Thigh cuffs on a hire walking aid are closed by straps that stick to the cuff's rigid front plate. This part is what a strap's end sticks to.

- Plate: 64 mm high, outer face curved to R71, reaching 59° to each side of its middle. A decorative groove ends 18° from the middle.
- Strap: 50 mm wide, faced with loop pile. Its end lies 25° from the middle, and it runs outward from there.
- Pull in the strap: about 31 N at worst, along the plate's face.
- On the outer side of the thigh the joint may be opened for every new wearer; on the inner side it stays shut, as the strap is also sewn to this part. Sweat and rain reach both.
- 8,000 a year, one at each side of two cuffs.

Loop pile asks for hook tape, so the part is a die-cut piece of it, 1 mm thick and bonded to the plate. The inner one is sewn to its strap before it is bonded, as the rigid plate then bars the needle.

It starts 20° from the middle, clear of the groove and 5° ahead of the strap's end, so the end still lands on hooks if it is set a little long. It runs over 30° of the curve, about 37 mm in the flat, and stops well inside the plate's edge. At 52 mm high it covers the 50 mm strap with 1 mm to spare above and below.

The strap overlaps it by about 31 mm, or some 1,500 mm². A pull of 31 N is then about 0.02 MPa in shear, a light load for hook and loop. The corners toward the middle are R8 and the outer ones R2; rounded corners are slower to lift than square ones.

CAD program (CadQuery, mm):

```python
"""Hook patch, bent as it lies on the plate. The origin is on its end toward the plate's middle; the hooks face down, and the bonded face is on top."""

import cadquery as cq

PLATE_R = 71
PATCH_T = 1
PATCH_H = 52
PATCH_ARC = 30
START_CORNER, END_CORNER = 8, 2  # corner radii at start and end

AXIS_Z = PLATE_R + PATCH_T

# the bent strip
hook_patch = (
    cq.Workplane("YZ")
    .center(0, PATCH_T / 2)
    .rect(PATCH_H, PATCH_T)
    .revolve(PATCH_ARC, (0, AXIS_Z - PATCH_T / 2), (-1, AXIS_Z - PATCH_T / 2))
)

# outlines with the rounded corners, each square to its own end
start_outline = (
    cq.Workplane("XY")
    .box(PLATE_R, PATCH_H, PLATE_R, centered=(False, True, True))
    .edges("|Z and <X")
    .fillet(START_CORNER)
)
end_outline = (
    cq.Workplane("XY", origin=(-PLATE_R, 0, 0))
    .box(PLATE_R, PATCH_H, PLATE_R, centered=(False, True, True))
    .edges("|Z and >X")
    .fillet(END_CORNER)
    .rotate((0, 0, AXIS_Z), (0, -1, AXIS_Z), PATCH_ARC)
)

result = hook_patch.intersect(start_outline).intersect(end_outline)
```
